- A strip on each front pillar of a small drone's nose. It meets door edges and posts at walking pace, so that neither the 0.4 kg aircraft nor the furniture is marked.
- Datum: the lower of two peg holes, on the pillar's front face.
- Groove in the pillar: 3.3 mm wide with round ends, 0.8 mm deep, from 7 mm below the datum to 14.9 mm above it.
- The front face is flat from 1.7 mm below to 7.9 mm above the datum. Beyond that it curves back at 9 mm radius, and the groove follows it.
- Peg holes: 1.5 mm across, 6.5 mm apart, open through the 2.2 mm of wall behind the groove. The camera's soft mount moves behind them, so nothing may come through.
- Used indoors and outdoors; 400,000 a year.

The strip has to give where the pillar would scratch, so it is moulded in TPU. It follows the curved face and is 1.7 mm deep from front to back: 0.8 mm lies in the groove and 0.9 mm stands proud to take the knock. At 3.2 mm wide it has 0.05 mm of play a side.

Two 1.45 mm pegs place it while the adhesive sets. They reach 1.8 mm past the groove's floor and end 0.4 mm short of the inside, clear of the camera's mount.

The front edges are rounded by 0.8 mm so that a door edge slides off and does not peel the strip. The mould parts along the strip's middle, so both the curve and the pegs lie in the parting plane and need no slide.

The model, in FreeCAD:

```python
"""Bumper. The brief's datum, the lower peg hole on the pillar's front face, lies at (18.1, -89.8, 40); the front faces -y, and z points up."""

import math
import FreeCAD as App
import Part
from FreeCAD import Vector

NOSE_SEAM_Y = -49
CAGE_SIDE = ((NOSE_SEAM_Y, 62.5), (-57.5, 61.9), (-89.8, 55.2), (-89.8, 32.6), (-73, 24.7), (NOSE_SEAM_Y, 24.45))
CAGE_BENDS = (30, 9, 9, 6)
BUMPER_X, BUMPER_W, BUMPER_Z, BUMPER_PEGS_Z = 18.1, 3.2, (33, 54.8), (40, 46.5)


def outline(corners, radii):
    """A closed outline through corners; radii rounds them in turn, 0 leaves one sharp."""
    ends, arcs = [], []
    for i, (corner, radius) in enumerate(zip(corners, radii)):
        if not radius:
            ends.append((corner, corner))
            arcs.append(None)
            continue
        back = (corners[i - 1] - corner).normalize()
        ahead = (corners[(i + 1) % len(corners)] - corner).normalize()
        half = back.getAngle(ahead) / 2
        reach = radius / math.tan(half)
        middle = corner + (back + ahead).normalize() * (radius / math.sin(half) - radius)
        start, end = corner + back * reach, corner + ahead * reach
        ends.append((start, end))
        arcs.append(Part.Arc(start, middle, end).toShape())

    edges = []
    for i, arc in enumerate(arcs):
        if arc:
            edges.append(arc)
        edges.append(Part.LineSegment(ends[i][1], ends[(i + 1) % len(ends)][0]).toShape())
    return Part.Face(Part.Wire(edges))


def cage_side(shift=0.0):
    """The nose seen from the side, across the whole width."""
    corners = [Vector(-30, y + shift, z) for y, z in CAGE_SIDE]
    return outline(corners, (0, *CAGE_BENDS, 0)).extrude(Vector(60, 0, 0))


def bumper_plan():
    x0, x1 = BUMPER_X - BUMPER_W / 2, BUMPER_X + BUMPER_W / 2
    z0, z1 = BUMPER_Z
    corners = [Vector(x0, -95, z0), Vector(x1, -95, z0), Vector(x1, -95, z1), Vector(x0, -95, z1)]
    return outline(corners, [BUMPER_W / 2 - 0.05] * 4).extrude(Vector(0, 15, 0))


def make_bumper():
    bumper = bumper_plan().common(cage_side(-0.9))
    # the rim of the front, without the seams that cross it at full width
    rim = [e for e in bumper.Edges if e.BoundBox.YMax < -81 and e.BoundBox.XLength < BUMPER_W - 0.5]
    bumper = bumper.makeFillet(0.8, rim)
    bumper = bumper.cut(cage_side(0.8))
    pegs = [Part.makeCylinder(1.45 / 2, 2.3, Vector(BUMPER_X, -89.5, z), Vector(0, 1, 0)) for z in BUMPER_PEGS_Z]
    return bumper.fuse(pegs).removeSplitter()


result = make_bumper()
Part.show(result)
```
